This is the removable rear cover of a robot's right shin; left and right are as seen from the front. Zero is the leg's axis at the floor.

The front cover ends in a seam across that axis. Its half-width there is 68.5 mm at 258 mm height, 74 at 310, 77 at 380, 75 at 440, 71 at 480 and 63 at 523. It is about as deep as wide, with a flat pared 2.6 mm deep on each front diagonal, centred at 388 mm. The thigh's cover starts at 524 mm.

The leg rises out of a dome: a sphere of 248 mm radius, centred 101 mm to the left at 62 mm height. Nobody should see into the gap, and sponge tape on the dome presses on the shin.

Two plastic plates at 356 and 430 mm follow the same section and flats. Each takes a 3.5 mm tapping screw 28 mm to either side of the rear middle. Expect knocks, spills and daily wiping. 150 a year.

A light, wipeable shell at 150 a year suits vacuum-formed ABS with a nominal 3 mm wall: one simple tool, then routing, drilling and paint.

The shell continues the front's section, so the leg looks round from every side. Its flanks have 2° of draft toward the seam, which lets it leave the tool straight backward. It stops 0.2 mm short of the seam plane, so the halves meet without forcing. Two flats on the rear diagonals match the plates inside and the front.

The top is cut level at 523 mm, 1 mm below the thigh. The lower edge is routed to an arc that runs about 16 mm under the dome's surface, from roughly 230 mm high on the outside to 290 mm on the inside. The edge is thus hidden, and the sponge tape has a smooth wall to press on.

Four 4 mm holes, two at each plate, take the screws, so the cover comes off from behind once the dome is open.

The model, in FreeCAD:

```python
"""Right shin back."""

import math

import FreeCAD as App
import Part
from FreeCAD import Vector

SIDES = LEFT, RIGHT = (-1, 1)  # along x
FRONT, BACK = -1, 1  # along y
TAPPING_CLEAR = 4
WALL = 3
SEAM = 0.2
DRAFT = math.tan(math.radians(2))
QUARTER, SKIRTING = 10, 10  # points on a quarter section; how far a form runs on past its seam
SHIN = ((220, 66, 66, 66, 2.3), (258, 68.5, 68, 68, 2.3), (310, 74, 71, 71, 2.3), (380, 77, 73, 73, 2.3), (440, 75, 72, 72, 2.3),
        (480, 71, 70, 70, 2.3), (505, 67, 67, 67, 2.3), (524, 63, 64, 64, 2.3), (548, 60, 61, 61, 2.3))
SHIN_Z = (225, 523)
LEG_X = 101
CALF_FLAT, CALF_FLAT_Z = 2.6, 388  # oval flats at 45 degrees
FORMERS = {"Ankle": (356, 22), "Calf": (430, 22)}  # height, angle of the screws
DOME_R = 248
DOME_Z = 62
ANKLE_LAP = 16


def flowing(rows):
    """The rows every half millimetre, on curves that pass through them and never overshoot."""
    steps = [math.hypot(b[0] - a[0], max(abs(v - u) for u, v in zip(a[1:4], b[1:4]))) for a, b in zip(rows, rows[1:])]
    rates = [[(v - u) / h for u, v in zip(a, b)] for a, b, h in zip(rows, rows[1:], steps)]
    slopes = [rates[0], *([2 * p * q / (p + q) if p * q > 0 else 0 for p, q in zip(a, b)] for a, b in zip(rates, rates[1:])), rates[-1]]
    fine = []
    for k, h in enumerate(steps):
        for t in (i / round(2 * h) for i in range(round(2 * h))):
            fine.append([(1 + 2 * t) * (1 - t) ** 2 * a + t * (1 - t) ** 2 * h * p + t * t * (3 - 2 * t) * b + t * t * (t - 1) * h * q
                         for a, b, p, q in zip(rows[k], rows[k + 1], slopes[k], slopes[k + 1])])
    return fine + [list(rows[-1])]


SHIN_FINE = flowing(SHIN)


def row_at(fine, z):
    k = min(max(sum(r[0] <= z for r in fine), 1), len(fine) - 1)
    return [u + (v - u) * (z - fine[k - 1][0]) / (fine[k][0] - fine[k - 1][0]) for u, v in zip(fine[k - 1], fine[k])]


def spot(row, side, angle):
    """A point of a section, angle degrees from the middle of its front or back, and the outward direction there."""
    a, b, n = row[1], row[2 if side == FRONT else 3], row[4]
    s, c = abs(math.sin(math.radians(angle))), abs(math.cos(math.radians(angle)))
    u, v = (w * (s ** n + c ** n) ** (-1 / n) for w in (s, c))
    half = a - DRAFT * b * v
    out = Vector(math.copysign(b * u ** (n - 1), angle), side * (half * v ** (n - 1) + DRAFT * b * u ** n), 0)
    out.normalize()
    return Vector(math.copysign(half * u, angle), side * b * v, row[0]), out


def outline(fine, z, side, inset=0.0):
    """Half a section at height z, from seam to seam, of the surface that lies inset under the skin."""
    near = [(r, math.sqrt(inset ** 2 - (r[0] - z) ** 2)) for r in fine if abs(r[0] - z) < inset]
    row, points = row_at(fine, z), []
    for k in range(QUARTER, -1, -1):
        at, out = spot(row, side, 90 * k / QUARTER)
        sink = max([inset] + [reach + (at - spot(r, side, 90 * k / QUARTER)[0]).dot(out) for r, reach in near])
        points.append(at - (Vector(sink / out.x, 0, 0) if k == QUARTER else out * sink))
    return points + [Vector(-p.x, p.y, z) for p in points[-2::-1]]


def spline(points, start, end):
    """A cubic spline through evenly timed points, with its velocities at the start and end."""
    last = len(points) - 1
    poles = [points[0], points[0] + start * (1 / 3), *points[1:-1], points[-1] - end * (1 / 3), points[-1]]
    for _ in range(50):  # settles on the poles whose curve passes through the points
        for i in range(1, last):
            before, after = 3 if i == 1 else 2, 3 if i == last - 1 else 2
            poles[i + 1] = (points[i] * 12 - poles[i] * before - poles[i + 2] * after) * (1 / (12 - before - after))
    curve = Part.BSplineCurve()
    curve.buildFromPolesMultsKnots(poles, [4] + [1] * (last - 1) + [4], [float(i) for i in range(last + 1)], False, 3)
    return curve.toShape()


def skin(fine, side, inset=0.0):
    """The front or back of a body, lofted through its rows; with inset, the room inside a wall of that thickness."""
    past = SKIRTING + inset
    count, low, high = min(max(len(fine) // 24, 16), 36), fine[0][0], fine[-1][0]
    sections = []
    for k in range(count + 1):
        z = low + inset + (fine[round(k * (len(fine) - 1) / count)][0] - low) * (1 - 2 * inset / (high - low))
        points = outline(fine, z, side, inset)
        start, end = (Vector(way * (points[0].x + DRAFT * past), -side * past, z) for way in (1, -1))
        rise = [Vector(-DRAFT * abs(points[1].y), points[1].y, 0), Vector(-DRAFT * abs(points[1].y), -points[1].y, 0)]
        arch = spline(points, *rise)
        sections.append(Part.Wire([Part.LineSegment(start, points[0]).toShape(), arch,
                                   Part.LineSegment(points[-1], end).toShape(), Part.LineSegment(end, start).toShape()]))
    return Part.makeLoft(sections, True, False, False, 8)


def seat(fine, side, angle, z, proud=0.1):
    """Where a screw sits on a skin, and the direction square to it."""
    at, out = spot(row_at(fine, z), side, angle)
    climb = spot(row_at(fine, z + 1), side, angle)[0] - spot(row_at(fine, z - 1), side, angle)[0]
    normal = Vector(out.x, out.y, -climb.dot(out) / climb.z)
    normal.normalize()
    return at + normal * proud, normal


def half_space(side, z):
    """What is left of a formed half when it is trimmed at its seam and at two heights."""
    y = min(side * SEAM, side * 300)
    return Part.makeBox(600, 300 - SEAM, z[1] - z[0], Vector(-300, y, z[0]))


def bores(places, d):
    """Through holes in a wall, at the seats of their screws."""
    return [Part.makeCylinder(d / 2, 20, at - normal * 12, normal) for at, normal in places]


def shell_seats(name, side=BACK):
    z, angle = FORMERS[name]
    return [seat(SHIN_FINE, side, way * angle, z) for way in SIDES]


def calf_flats(side, inset=0.0):
    """What is pared off the two diagonals of a calf's front or back."""
    places = [spot(row_at(SHIN_FINE, CALF_FLAT_Z), side, way * 45) for way in SIDES]
    return [Part.makeCylinder(300, 30, at - out * (CALF_FLAT + inset), out) for at, out in places]


def shin_body(side, inset=0.0):
    body = skin(SHIN_FINE, side, inset)
    for flat in calf_flats(side, inset):
        body = body.cut(flat)
    return body


def ankle_trim(hand):
    """What is routed off a shin, seen from the front: an arc that follows the dome, a little under it."""
    points = []
    for k in (0, QUARTER, -1):
        z = SHIN_Z[0]
        for _ in range(3):
            at = outline(SHIN_FINE, z, FRONT, WALL)[k]
            z = DOME_Z - ANKLE_LAP + math.sqrt(DOME_R ** 2 - (hand * LEG_X + at.x) ** 2 - at.y ** 2)
        points.append(Vector(at.x, 0, z))
    arc = Part.Circle(*points)
    return Part.makeCylinder(arc.Radius, 400, arc.Center - Vector(0, 200, 0), Vector(0, 1, 0))


side = BACK
hand = RIGHT

shin = shin_body(side).cut(shin_body(side, WALL))
shin = shin.common(half_space(side, SHIN_Z))
shin = shin.cut(ankle_trim(hand))
for bore in bores(shell_seats("Ankle") + shell_seats("Calf"), TAPPING_CLEAR):
    shin = shin.cut(bore)

result = shin
Part.show(result)
```
